The inlet length of a one-piece air bellows for a rehabilitation glove. Further on, the same bellows curls a finger by lengthening, so its fold profile runs through from this end. Datum: the bellows' axis, midway between the first two holders; X points to the fingertip.

- The holders grip 9.4 mm necks, from X = -10.2 to -3.6 and from X = 3.6 to 10.2.
- The next length joins at X = 6.9, on a plane tilted 2 degrees.
- An inlet spigot 6 mm long, 8.8 mm over its ridges, is pressed into the open end at X = -10.2.
- Neighbouring bellows lie 23 mm away; cloth lies 13.5 mm below the axis.
- Pressure runs from -60 to +100 kPa, at worst 132.
- The moving lengths must give at least 11 N at 100 kPa and open by 12 mm between holders.
- About 330,000 cycles; 150,000 pieces a year.

Only 7.2 mm is free between the holders. Four folds of 1.7 mm pitch shut to 6.8 mm, and where the bellows moves each needs to open by only 3 mm.

Crests of 18 mm leave 5 mm to the next bellows. With the folds open the crests measure 17.2 mm. With 10 mm roots the mean diameter is then 13.6 mm, so 100 kPa on 145 mm² gives 14.5 N, against the 11 N asked. Bending the folds takes part of this, so the thrust that remains has to be measured.

The bellows is blow moulded in a polyester elastomer for boots (TPC-ET, 45 Shore D, modulus 80 MPa), because a moulded core could not leave such folds, and a soft resin flexes with little force. LDPE is two to three times as stiff, and would slacken on the spigot, where the neck stays stretched by 0.8 / 7.7 = 10%.

The mould must not be cut to the model, which shows the bellows as fitted, with its folds shut: fins between them would be 0.3 mm thick and 4 mm deep. The folds are blown open, at 5 mm pitch with 17.2 mm crests and outside radii of 1 mm at the crest and 0.6 mm at the root, then heat-set to rest at 3.75 mm pitch. The wall is 0.45 mm. In the plain neck, 132 kPa makes only 0.132 x 4.7 / 0.45 = 1.4 MPa.

The open neck runs to X = -10.2, the full length of its holder, so the holder backs the wall all along the spigot. The neck is blown with a 7.7 mm bore; the spigot stretches it to 8.5 mm, and the 8.8 mm ridges bite into it. Flex life in the folds still has to be proved by cycling.

The model, in CadQuery:

```python
"""Bellows root, drawn as fitted: folds shut, inlet neck stretched by its spigot. The clips are its holders."""

import math
import cadquery as cq

FOLDS, ROOT_D, NECK_D, NECK_L, SKIN = 4, 10, 9.4, 7, 0.45  # the wall
SHUT_FOLD = (1.7, 18, 0.68, 0.15)  # pitch, crest diameter, radii of crest and root, as suction stacks the folds
FOLDS_L = FOLDS * SHUT_FOLD[0]
SPAN = FOLDS_L + NECK_L  # from clip to clip along the bellows
LIFT = 4  # bent back at each clip
CLIP_L = 6.6
INLET_END = -(SPAN + CLIP_L) / 2


def span_room():
    """The room from beyond the inlet to the middle of the next clip, where the bend tilts its end."""
    reach, rear = 30, INLET_END - 1
    ends = [(SPAN / 2 - z * math.tan(math.radians(LIFT / 2)), z) for z in (-reach, reach)]
    return (
        cq.Workplane("XZ")
        .polyline([*ends, (rear, reach), (rear, -reach)])
        .close()
        .extrude(reach, both=True)
    )


def flank(x, side, root_d, fold, inset):
    """The straight of half a fold, from its root at x to its crest on this side: its foot and its shoulder."""
    pitch, crest_d, crest_r, root_r = fold
    root_y, crest_y = root_d / 2 + root_r, crest_d / 2 - crest_r
    run, rise = pitch / 2, crest_y - root_y
    angle = math.atan2(rise, run) - math.acos((root_r + crest_r) / math.hypot(run, rise))
    dx, dy = side * math.cos(angle), math.sin(angle)
    foot = (x + dx * (root_r + inset), root_y + dy * (root_r + inset))
    shoulder = (x + side * run - dx * (crest_r - inset), crest_y - dy * (crest_r - inset))
    return foot, shoulder


def bellows_room(fold, inset=0, lead=0):
    """What the outside of the first span encloses, or what lies so far inside it, longer by lead at both ends."""
    pitch, start, neck_r = fold[0], -FOLDS_L / 2, NECK_D / 2 - inset
    mouth, end = INLET_END - lead, FOLDS_L / 2 + NECK_L + lead
    roots = [NECK_D] + [ROOT_D] * (FOLDS - 1) + [NECK_D]
    section = cq.Workplane("XY").moveTo(mouth, 0).lineTo(mouth, neck_r).lineTo(start, neck_r)
    for j in range(FOLDS):
        foot, shoulder = flank(start + j * pitch, 1, roots[j], fold, inset)
        next_foot, next_shoulder = flank(start + (j + 1) * pitch, -1, roots[j + 1], fold, inset)
        section = (
            section.tangentArcPoint(foot, relative=False)
            .lineTo(*shoulder)
            .tangentArcPoint(next_shoulder, relative=False)
            .lineTo(*next_foot)
        )
    return (
        section.tangentArcPoint((FOLDS_L / 2, neck_r), relative=False)
        .lineTo(end, neck_r)
        .lineTo(end, 0)
        .close()
        .revolve(360, (0, 0, 0), (1, 0, 0))
    )


result = (
    bellows_room(SHUT_FOLD)
    .cut(bellows_room(SHUT_FOLD, SKIN, lead=1))
    .intersect(span_room())
)
```
